- Frame of an exoskeleton's left thigh, from hip yoke to knee drive. 1 a year.
- Datum: x outward from the body's middle; (y back, z up) from the hip axis.
- Yoke: on plane x 201.5, z −66 to −130, 56 wide. M6 at (±15, −84/−116), 6 mm dowels at (0, −84/−116).
- Knee drive at (0, −385): flange Ø119 seats at x 184.5, twelve M4 on Ø108. Body Ø98 passes through; its wider part turns beyond x 202.5.
- Stop block on that body: radius 49.6–58, ±11.5° about −150°, inward to x 196.5. It travels 120°, to −30°, plus 51° for a 6 mm thick buffer at each end.
- Outer side: controller, M3 at (0, −142/−206); cover, M3 at (±21, −226/−288); clip, M4 at (−21, −262); 6 mm pin at (−37.5, −327).
- Inner side, x 183: leg bracket, M5 at (−14/11, −198/−228).
- Load: 1,100 N upward, on a line from x −15 at the hip to x 45 at the knee; 150 N m at the knee.

The neighbours sit on or near two parallel planes 18.5 mm apart, so the bone is a flat bar milled from 7075 plate, with no joint between bar and knee ring.

The bar is 56 mm wide. Three pockets, 28 mm across, leave 14 mm walls and a 6 mm floor. The screws lie in the walls and in the solid bridges between. The load passes about 165 mm inboard of the pocket with the clip's hole: 182 N m, which gives about 110 MPa; 150 N m at the knee adds about 17 MPa. 7075 yields near 500 MPa.

The ring has radius 61.5 and a bore of Ø99.2, clear of the drive's body. On its inner side a 1.5 mm deep seat centres the flange. On its outer side a 5.5 mm deep track takes block and buffers, with a round pocket at each end to hold a buffer. The holes for the flange's screws end 2.4 mm short of the track's floor.

Pockets and track are cut first, then the plate is turned for the flange's seat.

The part in FreeCAD (millimetres):

```python
"""Left thigh bone."""

import math
import FreeCAD as App
import Part
from FreeCAD import Vector

THIGH = 385
KNEE_X = 180  # inner face of the knee drive
RANGES = {"sway": (-15, 15), "hip": (-20, 110), "knee": (0, 120), "ankle": (-25, 10)}  # out, forward, bent, toes up
LEFT, RIGHT = 1, -1
PITCH = {2: 0.4, 2.5: 0.45, 3: 0.5, 4: 0.7, 5: 0.8, 6: 1, 8: 1.25}
DOWEL_D = 6
FLANGE_R = 59.5
FLANGE_T = 4.5
RING_R, RING_BORE_R, RING_Z = 61.5, 49.6, (3, 21.5)  # the bright ring of the upper link
BOLT_R = 54
FLANGE_SCREWS = 12
STOP_R, STOP_DEPTH, OVERRUN = 58.2, 5.5, 1  # track of the stop block, and degrees past the range to each buffer
STOP_AT = {LEFT: -150, RIGHT: -30}
STOP_HALF = 11.5
BUFFER_ARC = 50
BUFFER_EAR = (57.3, 2.8)
SERVO_SCREW = 32
THIGH_CLIP = (-21, -262)
RAIL_SCREWS = [(y, z) for y in (-14, 11) for z in (-198, -228)]
BONE_HALF, BONE_WALL, BONE_FLOOR = 28, 14, 6
BONE_X = tuple(KNEE_X + z for z in RING_Z)
YOKE_Z = (-130, -66)
YOKE_SCREWS = [(y, z) for y in (-15, 15) for z in (-84, -116)]
YOKE_DOWELS = [(0, -84), (0, -116)]
THIGH_POCKETS = [(-188, -148), (-282, -240), (-318, -294)]
THIGH_SERVO_Z = -174
LUG_PIN = (-37.5, 58 - THIGH)  # stands outward from the lug of the knee's ring
THIGH_COVER_SCREWS = [(y, z) for y in (-21, 21) for z in (-226, -288)]
OUTWARD, INWARD = Vector(1, 0, 0), Vector(-1, 0, 0)


def polar(radius, degrees):
    return radius * math.cos(math.radians(degrees)), radius * math.sin(math.radians(degrees))


def circle_of(radius, count, start=None):
    """A bolt circle; without a start, it straddles the axes."""
    return [polar(radius, (180 / count if start is None else start) + 360 * k / count) for k in range(count)]


def moved(spots, du, dv):
    return [(u + du, v + dv) for u, v in spots]


def corner_edges(solid, at, reach=0):
    """The straight edges along x that lie at a distance from a spot (y, z)."""
    return [
        e for e in solid.Edges
        if isinstance(e.Curve, Part.Line)
        and abs(e.Curve.Direction.x) > 0.99
        and abs(math.hypot(e.CenterOfMass.y - at[0], e.CenterOfMass.z - at[1]) - reach) < 0.01
    ]


def slab(points, span):
    """A plate between two values of x, through corners (y, z), or (y, z, radius) where they are rounded."""
    wire = Part.makePolygon([Vector(span[0], p[0], p[1]) for p in points + points[:1]])
    solid = Part.Face(wire).extrude(Vector(span[1] - span[0], 0, 0))
    for u, v, radius in (p for p in points if len(p) > 2):
        solid = solid.makeFillet(radius, corner_edges(solid, (u, v)))
    return solid


def panel(u, v, radius, span):
    """A rounded rectangle between two values of y and two of z."""
    return slab([(u[0], v[0], radius), (u[1], v[0], radius), (u[1], v[1], radius), (u[0], v[1], radius)], span)


def sector(x, z, radius, start, end, corner, depth):
    """A sector that goes inward from x, with its outer corners rounded."""
    centre = Vector(x, 0, z)
    a, b, c = (centre + Vector(0, *polar(radius, angle)) for angle in (start, (start + end) / 2, end))
    wire = Part.Wire([
        Part.LineSegment(centre, a).toShape(),
        Part.Arc(a, b, c).toShape(),
        Part.LineSegment(c, centre).toShape(),
    ])
    solid = Part.Face(wire).extrude(INWARD * depth)
    return solid.makeFillet(corner, corner_edges(solid, (0, z), radius))


def drilled(part, x, way, spots, *steps):
    """Holes that start at x and go outward or inward; a step is (diameter, depth)."""
    for diameter, depth in steps:
        part = part.cut([Part.makeCylinder(diameter / 2, depth, Vector(x, u, v), way) for u, v in spots])
    return part


def tapped(part, x, way, spots, size, depth):
    """Blind threads, drilled three pitches deeper."""
    drill = round(size - PITCH[size] + 0.001, 2 if size < 3 else 1)
    return drilled(part, x, way, spots, (size, depth), (drill, depth + 3 * PITCH[size]))


def reamed(part, x, way, spots, diameter, depth):
    """Blind holes for dowels, drilled 1 deeper than the reamer goes."""
    return drilled(part, x, way, spots, (diameter, depth), (round(diameter - 0.2, 1), depth + 1))


def buffer_ear(end, sense):
    """Centre of the ear at the end of a track; sense: 1 if the track runs on from there toward larger angles."""
    reach, radius = BUFFER_EAR
    return polar(reach, end + sense * math.degrees(math.asin(radius / reach)))


def track_ends(axis):
    """Of the track at the left hip or knee: the stop block's way, and a buffer at each end."""
    turns = sorted(angle * (1 if axis == "knee" else -1) for angle in RANGES[axis])
    return [STOP_AT[LEFT] + turn + way * (STOP_HALF + OVERRUN + BUFFER_ARC) for turn, way in zip(turns, (-1, 1))]


def link_ring(part, x, z, axis):
    """Cuts the seat for a drive's output flange, and the track in which its stop block runs."""
    inner, outer = x + RING_Z[0], x + RING_Z[1]
    part = drilled(part, inner, OUTWARD, [(0, z)], (2 * FLANGE_R, FLANGE_T - RING_Z[0]), (2 * RING_BORE_R, RING_Z[1]))
    part = tapped(part, x + FLANGE_T, OUTWARD, moved(circle_of(BOLT_R, FLANGE_SCREWS), 0, z), 4, 7)
    start, end = track_ends(axis)
    part = part.cut(sector(outer, z, STOP_R, start, end, BUFFER_EAR[1], STOP_DEPTH))
    ears = moved([buffer_ear(start, 1), buffer_ear(end, -1)], 0, z)
    return drilled(part, outer, INWARD, ears, (2 * BUFFER_EAR[1], STOP_DEPTH))


THIGH_SERVO_SCREWS = [(0, THIGH_SERVO_Z + k * SERVO_SCREW) for k in (-1, 1)]


def make_left_thigh_bone():
    inner, outer = BONE_X
    lug_top = RING_R + 4 - THIGH
    ring = Part.makeCylinder(RING_R, outer - inner, Vector(inner, 0, -THIGH), OUTWARD)
    shaft = panel((-BONE_HALF, BONE_HALF), (-THIGH, YOKE_Z[1]), 6, BONE_X)
    lug = slab([(-48, 30 - THIGH), (-43, lug_top, 4), (0, lug_top), (0, 30 - THIGH)], BONE_X)
    bone = ring.fuse([shaft, lug]).removeSplitter()
    # the cutter's radius in every inside corner
    inside = corner_edges(bone, (0, -THIGH), RING_R) + corner_edges(bone, (-BONE_HALF, lug_top))
    bone = bone.makeFillet(9, inside)

    bone = link_ring(bone, KNEE_X, -THIGH, "knee")
    for along in THIGH_POCKETS:
        bone = bone.cut(panel((BONE_WALL - BONE_HALF, BONE_HALF - BONE_WALL), along, 7, (inner + BONE_FLOOR, outer)))
    bone = tapped(bone, outer, INWARD, YOKE_SCREWS, 6, 13)
    bone = reamed(bone, outer, INWARD, YOKE_DOWELS, DOWEL_D - 0.02, 12)
    bone = tapped(bone, outer, INWARD, THIGH_SERVO_SCREWS + THIGH_COVER_SCREWS, 3, 8)
    bone = tapped(bone, outer, INWARD, [THIGH_CLIP], 4, 9)
    bone = reamed(bone, outer, INWARD, [LUG_PIN], DOWEL_D - 0.02, 11)
    bone = tapped(bone, inner, OUTWARD, RAIL_SCREWS, 5, 12)
    return bone.removeSplitter()


result = make_left_thigh_bone()
Part.show(result)
```
